A small gear motor turns a robot's head through one pair of gears, and this is the driving gear, needed 3,000 times a year. Its shaft points up, is 4 mm in diameter and has a flat that leaves 3.5 mm; the flat starts at a step, which is the datum, and runs 8 mm to the shaft's end. The driven gear has 66 teeth of module 0.8. It lies from 3 to 9 mm above the step, 35.35 mm away between centres, and may rise 0.4 mm when its clutch slips. The lower ends of its teeth are chamfered, 0.7 mm high and 1.4 mm deep at the tips. The head needs a reduction of 3:1. At most 1 N m acts on the driven gear, which is lowered into mesh from above after this part is on its shaft. The motor's mounting plate lies 2 mm below the step; the heads of its two screws, 5.6 mm across and 8.5 mm to each side of the shaft's axis, reach 0.4 mm above the step. The part must not climb off the shaft, though nothing can be fitted above it.

A reduction of 3:1 from 66 teeth gives 22 teeth. At 1 N m on the large gear this part carries 0.33 N m, or 0.33 / 0.0088 = 38 N at the teeth. With that gear risen as its clutch slips, full teeth meet from 4.1 to 8.4 mm above the step; over these 4.3 mm that is about 33 MPa at the root.

The flat is harder pressed. Half of it, 1.3 × 8 mm, takes about 375 N, a mean of 36 MPa with twice that at the edge. Glass-filled PBT bears this; an unfilled plastic would creep. It is injection moulded.

To keep it on the shaft I add a flange 20 mm across and 1.2 mm thick under the teeth. It reaches 1.85 mm beneath the tips of the driven gear's teeth, the last 0.45 mm of it past their chamfer, with at least 0.7 mm of air, so that gear holds it down.

The teeth run to 9.3 mm, and their upper ends are chamfered to find the mesh. A ring-shaped hollow from the top evens out the thickness between bore and teeth. The bore has a lead-in below. Its mouth is 4.4 mm wide, so the part settles 0.2 mm lower on the step than drawn; the flange still clears the screw heads by 0.5 mm, and the teeth still reach 0.1 mm past the driven gear at rest, though they end 0.3 mm short of its top when it has risen.

The model, in CadQuery:

```python
"""Neck pinion. Slides onto the D shaft; its flange runs under the neck gear, which keeps it on."""

import math
import cadquery as cq

SIDES = (-1, 1)  # the two flanks of a tooth
NECK_Z = 366
MODULE = 0.8
PINION_TEETH = 22
GEAR_Z = 373
GEAR_W = 6
SHROUD_D, SHROUD_T, SHROUD_GAP = 20, 1.2, 0.7  # the pinion's flange, and its distance from the gear above it
PAN_SHAFT, PAN_FLAT, PAN_SHAFT_L, PAN_FLAT_L = 4, 3.5, 12, 8


def tan(degrees):
    return math.tan(math.radians(degrees))


def rim_point(r, angle):
    return r * math.cos(math.radians(angle)), r * math.sin(math.radians(angle))


def turned(profile):
    """A solid of revolution about z from its (radius, z) outline."""
    return cq.Workplane("XZ").polyline(profile).close().revolve(360, (0, 0, 0), (0, 1, 0))


def d_shaft(d, flat, length):
    """A D shaft, its flat toward +y."""
    half = math.sqrt((d / 2) ** 2 - (flat - d / 2) ** 2)
    return (
        cq.Workplane("XY")
        .moveTo(-half, flat - d / 2)
        .threePointArc((0, -d / 2), (half, flat - d / 2))
        .close()
        .extrude(length)
    )


def teeth(count, start, z, less=0):
    """Involute teeth of 20 degrees, with a backlash of 0.16 in the pair at 35.2 between centres, and of 0.27 at 35.35; less thins them all round."""
    pitch = MODULE * count / 2
    base, root, tip = pitch * math.cos(math.radians(20)), pitch - 1.25 * MODULE - less, pitch + MODULE - less

    def half_angle(r):
        pressure = math.acos(min(base / r, 1))
        return math.degrees((math.pi * MODULE / 2 - 0.08 - 2 * less) / (2 * pitch) + tan(20) - math.radians(20) - math.tan(pressure) + pressure)

    flanks = [
        [rim_point(r, start + 360 * k / count + s * half_angle(r)) for r in (root, pitch, tip)[::-s]]
        for k in range(count)
        for s in SIDES
    ]
    wire = cq.Workplane("XY", origin=(0, 0, z)).moveTo(*flanks[0][0]).threePointArc(*flanks[0][1:])
    for first, middle, last in flanks[1:]:
        wire = wire.lineTo(*first).threePointArc(middle, last)
    return wire.close().val()


def tooth_ends(count, start, end):
    """The blank of a gear between two levels; the teeth are chamfered at the second, so that they find their mesh."""
    tip, lead = MODULE * (count + 2) / 2 + 0.2, math.copysign(0.8, start - end)
    return turned([(0, start), (tip, start), (tip, end + lead), (tip - 1.6, end), (0, end)])


PINION_Z = NECK_Z + PAN_SHAFT_L - PAN_FLAT_L  # the pinion stands on the step of the shaft's flat
SHROUD_TOP = GEAR_Z - SHROUD_GAP - PINION_Z

top, shroud = GEAR_Z + GEAR_W + 0.3 - PINION_Z, SHROUD_TOP - SHROUD_T

flange = turned([(0, 0), (4.4, 0), (4.5, shroud), (SHROUD_D / 2, shroud), (SHROUD_D / 2, SHROUD_TOP), (0, SHROUD_TOP)])
sections = [teeth(PINION_TEETH, 90 + 180 / PINION_TEETH, z, less) for less, z in ((-0.04, SHROUD_TOP), (0.04, top))]
gear = cq.Workplane(obj=cq.Solid.makeLoft(sections, True)).intersect(tooth_ends(PINION_TEETH, SHROUD_TOP, top))
groove = turned([(4.4, SHROUD_TOP + 1), (5.8, SHROUD_TOP + 1), (5.95, top + 1), (4.25, top + 1)])
bore = d_shaft(PAN_SHAFT + 0.04, PAN_FLAT + 0.04, top)
lead_in = turned([(0, -0.1), (PAN_SHAFT / 2 + 0.3, -0.1), (PAN_SHAFT / 2 - 0.1, 0.3), (0, 0.3)])

result = flange.union(gear).cut(groove).cut(bore).cut(lead_in)
```
